Needed: 80,000 feet a year for the skids of a farm drone, to keep the metal off the ground and stop it sliding on a trailer or a wet slope.

- Each foot sits on a 25 mm round, powder-coated tube, on a straight run 39 mm long at the front and 43 mm at the rear, between bends of 50 mm centreline radius.
- It is fitted from the tube's open end and has to pass two such bends. On the finished drone that end is bolted into a bracket under the frame, a crossbar is clamped to each leg above the foot, and a cable is tied to the rear leg.
- It must stay in place without working loose, and be replaceable in the field.
- The tube should stand at least 3 mm off flat ground.
- Worst landing: 760 N on one foot.
- Sun, fertiliser, mud and hose washing.

A closed ring of rubber can stretch over the bends and then hold itself, so no screw or glue is needed. A worn foot can be cut off where it sits, but the clamp and the bracket bar the way for a new one. To fit it, undo the skid's crossbar clamps and cable ties, unscrew the skid from the frame and unbolt the bracket from that leg. Hand tools are enough for this in the field. EPDM stands sun, water and fertiliser salts.

The bore is 24 mm on a 25 mm tube, a stretch of about 4%. That grips, yet can still be pushed along with soapy water. At 36 mm long the sleeve fits the 39 mm straight and doesn't ride up on the bends.

The outside is 33 mm before fitting, so the wall is 4.5 mm. Stretched over the tube it thins to about 4.4 mm, which is how far it keeps the tube off the ground. Both ends taper by 1.5 mm over 5 mm, so that stubble slides over them instead of peeling the foot back. The shape is the same from both ends and all round, so it can't be fitted wrongly.

The model, in build123d:

```python
"""Foot. A rubber sleeve, stretched over the tube."""

from build123d import *

SKID_D = 25
FOOT_D = 33
FOOT_L = 36


def spun(profile, on=Plane.XY):
    """A profile of (radius, z) points, revolved."""
    section = Face(Wire.make_polygon([on.from_local_coords((r, 0, z)) for r, z in profile]))
    return Solid.revolve(section, 360, Axis(on.origin, on.z_dir))


def turned(profile, on=Plane.XY, mode=Mode.ADD):
    add(spun(profile, on), mode=mode)


r, bore, half = FOOT_D / 2, SKID_D / 2 - 0.5, FOOT_L / 2
with BuildPart() as foot:
    turned([(bore, -half), (r - 1.5, -half), (r, -half + 5), (r, half - 5), (r - 1.5, half), (bore, half)])

result = foot.part
```
